Right-hand side wall of a quadcopter's camera head; a mirrored wall faces it. Datum: the camera's tilt axis on the centre plane, as (y forward, z up).

- Camera: 20 mm wide, M2 thread on the axis, clamped by friction under a 5 mm wave washer. Its domed glass, 14 mm across, reaches 13.4 mm forward, 12 at the rim. The hood round the glass is 18 mm across as far as 12.7 mm forward, and 16.6 mm across at its front, 13.5 mm forward. The camera flies at 0 to 40 degrees up; its stops are at 11 down and 68 up. The wall must strike first.
- Transmitter: 13 mm wide, rear face at y = -44.5, M2 threads at (-40.5, 9) and (-15, 9). A finger must reach its antenna socket at (-34, -9.2), whose plug is 2.2 mm wide and stands 2.3 mm off the transmitter's side.
- 20 mm cross spacers, M2: (-7.4, 10) and (-7, -11).
- Damper at (2.5, -12): needs a 4.2 mm hole in a 1.5 mm wall whose inner face is at x = 10. Its lip is 5.4 mm wide and 2 mm thick.
- Antenna holder outside: M2 screws at (-19, -2.6) and (-21.6, 2.4), with side load.
- The frame's deck is at z = -15, ending at x = 9 ahead of y = -2.5. Propeller tips pass at x = 22.

5,000 a year.

This wall takes the crash, so I want a strong metal at low mass: 7075-T6, milled from both sides and anodised.

The transmitter is 13 mm wide and the camera 20, so the wall steps outward between them. Beside the transmitter it is a 2 mm web from x = 6.5. Beside the camera it is a 3.5 mm guard from x = 10 to 13.5. The two overlap over 3 mm of length, where a bevel takes the metal from 4 to 7 mm thick.

The guard's front edge leans forward from y = 15.7 to 18.2 and stays about 2.8 mm ahead of the glass at 40 degrees. Two of the guard's edges carry 3 mm bevels.

The hood sets the guard's size. Its corner swings 15.9 mm from the tilt axis, so the guard's front edge, the slope above it and the top edge all lie 16.7 mm from the axis, which puts them 0.8 mm beyond the hood at any tilt. A closer guard, with these edges at 14.7, 15.0 and 13.1 mm, would not strike first: at 40 degrees the hood would stand 0.9 mm ahead of its front edge and 2.3 mm above its top edge, and even the glass's rim would be 0.4 mm above the top edge. The larger guard costs about 1 g a wall, and may show at the sides of a wide picture.

The screw seats at spacers and pivot are sunk 1.5 mm. At the damper a 6.4 mm recess leaves the 1.5 mm wall it grips, and its outer lip lies flush. A 1.2 mm boss under the antenna holder takes the side load, so its screws only clamp. Three windows save mass, and the low one opens the antenna socket to its plug. At 3.6 mm high it lets no finger in, but the plug stands 0.3 mm out of the 2 mm web, so a fingertip presses it home. Pulling it off takes a small hook.

The model, in CadQuery:

```python
"""Right cheek: the side wall. The tilt axis, the brief's datum, lies at y = 64, z = 31 here (PIVOT); x is the same."""

import math
import cadquery as cq

M2 = 2
M2_CLEAR = 2.2
VTX_W = 13
VTX_Y = 36.25
VTX_Z = 27.25
VTX_HOLES = 25.5
VTX_SCREWS = [(VTX_Y + k * VTX_HOLES / 2, VTX_Z + VTX_HOLES / 2) for k in (-1, 1)]
CAMERA_GAP = 20
PIVOT = (64, 31)
CHEEK_IN, CHEEK_WEB, GUARD_IN, GUARD_OUT = VTX_W / 2, VTX_W / 2 + 2, CAMERA_GAP / 2, 13.5
JOG_OUT, JOG_IN, BEVEL = 51.5, 54.5, 3
# From (55.5, 47.7) to (82.2, 23) the edges lie 16.7 from PIVOT, beyond the swing of the camera's hood
CHEEK_EDGE = [(19.5, 44.3), (51.5, 44.3), (55.5, 47.7), (71.2, 47.7), (79.7, 38.7), (82.2, 23), (80.6, 20), (71.2, 17.2), (68.6, 15), (64.4, 15), (62.4, 17), (19.5, 17)]
CHEEK_WINDOWS = [[(72.6, 37.6), (77.2, 23.8), (71.5, 23.6), (68, 27), (68, 33.5), (61, 35.4), (61, 38.6)],
                 [(62.4, 26.6), (59.8, 23.2), (56.2, 24.2), (56.2, 35), (59.4, 31.8)],
                 [(23, 20), (47, 20), (44, 23.6), (23, 23.6)]]
CHEEK_R = 1.4
SPACERS = [(56.6, 41), (57, 20)]
SPACER_SEAT = 12
SEAT_D = 4.4
PIVOT_SEAT_D = 5.3
FRONT_DAMPER, DAMPER_RECESS = (66.5, 19), 6.4
DAMPER_WAIST = 4.2
DAMPER_GRIP = 1.5
HOLDER_SCREWS = [(45, 28.4), (42.4, 33.4)]
KEY_W, KEY_H = 4, 1.2  # a boss on the cheek takes the holder's screws and its side load


def side_plane(x):
    """A workplane at x, drawn on in (y, z), that faces out of the right side."""
    return cq.Workplane("YZ", origin=(x, 0, 0))


def rounded(points, radius):
    return cq.Sketch().polygon(points + points[:1]).vertices().fillet(radius)


def plate(points, radius):
    return side_plane(CHEEK_IN).placeSketch(rounded(points, radius)).extrude(GUARD_OUT - CHEEK_IN)


def block(x0, x1, y0, y1, z0, z1):
    return cq.Workplane(origin=(x0, y0, z0)).box(x1 - x0, y1 - y0, z1 - z0, centered=False)


def pins(points, d, start, end):
    """Round rods along x from start to end."""
    return side_plane(start).pushPoints(points).circle(d / 2).extrude(end - start)


def cheek_bevels():
    """The two edges of the camera guard that are bevelled by 45 degrees, each from (y, z) to (y, z) with the metal on its right."""
    return [(CHEEK_EDGE[2], CHEEK_EDGE[3]), ((JOG_OUT, CHEEK_EDGE[-1][1]), (JOG_OUT, CHEEK_EDGE[0][1]))]


def key(width):
    (y0, z0), (y1, z1) = HOLDER_SCREWS
    length = math.hypot(y1 - y0, z1 - z0) + width
    angle = math.degrees(math.atan2(z1 - z0, y1 - y0))
    return (
        side_plane(CHEEK_WEB)
        .center((y0 + y1) / 2, (z0 + z1) / 2)
        .slot2D(length, width, angle)
        .extrude(KEY_H)
    )


def make_right_cheek():
    cheek = plate(CHEEK_EDGE, 2)
    for window in CHEEK_WINDOWS:
        cheek = cheek.cut(plate(window, CHEEK_R))
    cheek = (
        cheek
        .cut(block(CHEEK_WEB, GUARD_OUT, 0, JOG_OUT, 0, 50))
        .cut(block(CHEEK_IN, GUARD_IN, JOG_IN, 90, 0, 50))
        .union(key(KEY_W))
    )
    for start, end in cheek_bevels():
        way = cq.Vector(0, end[0] - start[0], end[1] - start[1])
        section = cq.Plane(origin=(GUARD_OUT, *start), xDir=(1, 0, 0), normal=way)
        cheek = cheek.cut(
            cq.Workplane(section)
            .workplane(offset=-8)
            .polyline([(1, BEVEL + 1), (-BEVEL, 0), (-BEVEL, -2), (1, -2)])
            .close()
            .extrude(way.Length + 16)
        )
    for points, d in ((VTX_SCREWS + SPACERS + [PIVOT], M2_CLEAR), (HOLDER_SCREWS, M2), ([FRONT_DAMPER], DAMPER_WAIST)):
        cheek = cheek.cut(pins(points, d, 0, GUARD_OUT + 1))
    for points, d in ((SPACERS, SEAT_D), ([PIVOT], PIVOT_SEAT_D)):
        cheek = cheek.cut(pins(points, d, SPACER_SEAT, GUARD_OUT))
    return cheek.cut(pins([FRONT_DAMPER], DAMPER_RECESS, GUARD_IN + DAMPER_GRIP, GUARD_OUT))


result = make_right_cheek()
```
